- Bridges a hollow wall between a cabinet's service window and the outer door, so that the closed door seals the cabinet to IP54.
- The window in the inner sheet is 122 × 290 mm and must stay free. Datum: its centre, and the inner sheet's outer face.
- The closed door's inner face lies 40 mm out from that face.
- The door carries a foam strip round the window, 12 mm wide and 10 mm thick, from the window's edge outward. It must be squeezed to 7 mm.
- The door's lock turns beside it: stay within 90 mm of the centre on that side.
- Load: the foam's pressure, and hands and tools leaning on the edge.
- 150 a year, in a shop with coolant mist.

The depth follows from the gap: 40 mm less 7 mm of squeezed foam leaves 33 mm. The foam needs a flat, stiff face on the door's side, so the collar is a frame with four flanges folded back to the inner sheet, where they are welded.

It is laser cut from 4 mm S235 and folded to an inside radius of 4 mm. The bend takes 8 mm of the face. With a band 20 mm wide, 12 mm stay flat, exactly the foam's width. A narrower band would put foam on the bend.

Outside it measures 162 × 330 mm, so it ends 81 mm from the centre, clear of the lock. The opening repeats the window, 122 × 290 mm. The flanges meet edge to edge at the corners; these seams are welded shut before the powder coat, or the seal would leak there. The bends don't meet: with only the seams welded, each corner of the face would keep a hole about 5 mm wide between them, which opens the cabinet to the hollow wall. So these four holes are filled with weld too, before the coat. The weld stays below the face, clear of the foam.

The model, in FreeCAD:

```python
"""Service collar. The origin is the window's centre, on the face toward the door; z points into the cabinet, and the inner sheet's outer face lies at z = 33."""

import math
import FreeCAD as App
import Part
from FreeCAD import Vector

BASE_HALF = 355
SHEET = 2
POST = 40
POST_Y = BASE_HALF - SHEET - POST / 2
LINER_Y = POST_Y - POST / 2 - SHEET
RIM_SHEET = 4
FOAM_FITTED = 7
SERVICE_WINDOW, COLLAR_BAND = (1442, 1564, 890, 1180), 20  # behind the door
Z = Vector(0, 0, 1)


def prism(points, start, end, radius=0):
    outline = [Vector(x, y, start) for x, y in points]
    solid = Part.Face(Part.makePolygon(outline + outline[:1])).extrude(Z * (end - start))
    if radius:
        solid = solid.makeFillet(radius, [e for e in solid.Edges if e.BoundBox.ZLength > (end - start) / 2])
    return solid


def bend_section(x, thick, radius):
    """A quarter ring across the edge, from the sheet up to the flange."""
    reach = radius + thick
    s = math.sqrt(0.5)

    def point(r, across, down):
        return Vector(x, -r * across, reach - r * down)

    outer = Part.Arc(point(reach, 0, 1), point(reach, s, s), point(reach, 1, 0)).toShape()
    top = Part.makeLine(point(reach, 1, 0), point(radius, 1, 0))
    inner = Part.Arc(point(radius, 1, 0), point(radius, s, s), point(radius, 0, 1)).toShape()
    foot = Part.makeLine(point(radius, 0, 1), point(reach, 0, 1))
    return Part.Face(Part.Wire([outer, top, inner, foot]))


def folded(outline, height, thick, radius):
    """Sheet on z = 0 inside the anticlockwise rectangular outline; each edge gets a flange that stands up."""
    reach = radius + thick
    turns = [App.Rotation(Z, 90 * k) for k in range(4)]
    base = [Vector(x, y, 0) + turn.multVec(Vector(reach, reach, 0)) for (x, y), turn in zip(outline, turns)]
    parts = [prism([(p.x, p.y) for p in base], 0, thick)]
    relief = 0.5
    lap = radius - 0.3
    for k, turn in enumerate(turns):
        length = (base[(k + 1) % 4] - base[k]).Length
        bend = bend_section(relief, thick, radius).extrude(Vector(length - 2 * relief, 0, 0))
        flange = Part.makeBox(length + 2 * lap, thick, height - reach, Vector(-lap, -reach, reach))
        place = App.Placement(base[k], turn).toMatrix()
        parts += [bend.transformed(place), flange.transformed(place)]
    return parts[0].multiFuse(parts[1:]).removeSplitter()


def oblong(x0, x1, y0, y1):
    return [(x0, y0), (x1, y0), (x1, y1), (x0, y1)]


COLLAR_DEEP = BASE_HALF - LINER_Y - 2 * SHEET - FOAM_FITTED


def round_service_window(by):
    x0, x1, z0, z1 = SERVICE_WINDOW
    return oblong((x0 - x1) / 2 - by, (x1 - x0) / 2 + by, (z0 - z1) / 2 - by, (z1 - z0) / 2 + by)


def weld_corners():
    """Weld that fills the holes between the bends and runs on up the flanges' seams; it starts 1 inside the flat face's corners, so that its edges lie in the sheet."""
    outline = [(0, 0.5), (3.5, 0.5), (8.5, 5.5), (8.5, COLLAR_DEEP), (5.5, COLLAR_DEEP), (5.5, 6.5), (2.5, 3.5), (0, 3.5)]
    profile = Part.Face(Part.makePolygon([Vector(r, 0, z) for r, z in outline + outline[:1]]))
    weld = profile.revolve(Vector(0, 0, 0), Z, 90)
    welds = []
    for k, (x, y) in enumerate(round_service_window(COLLAR_BAND - 2 * RIM_SHEET - 1)):
        place = App.Placement(Vector(x, y, 0), App.Rotation(Z, 180 + 90 * k))
        welds.append(weld.transformed(place.toMatrix()))
    return welds


# bridges the hollow wall, from the inner sheet to the door's foam
collar = folded(round_service_window(COLLAR_BAND), COLLAR_DEEP, RIM_SHEET, RIM_SHEET)
collar = collar.multiFuse(weld_corners()).removeSplitter()
collar = collar.cut(prism(round_service_window(0), 0, RIM_SHEET, radius=3)).removeSplitter()

result = collar
Part.show(result)
```
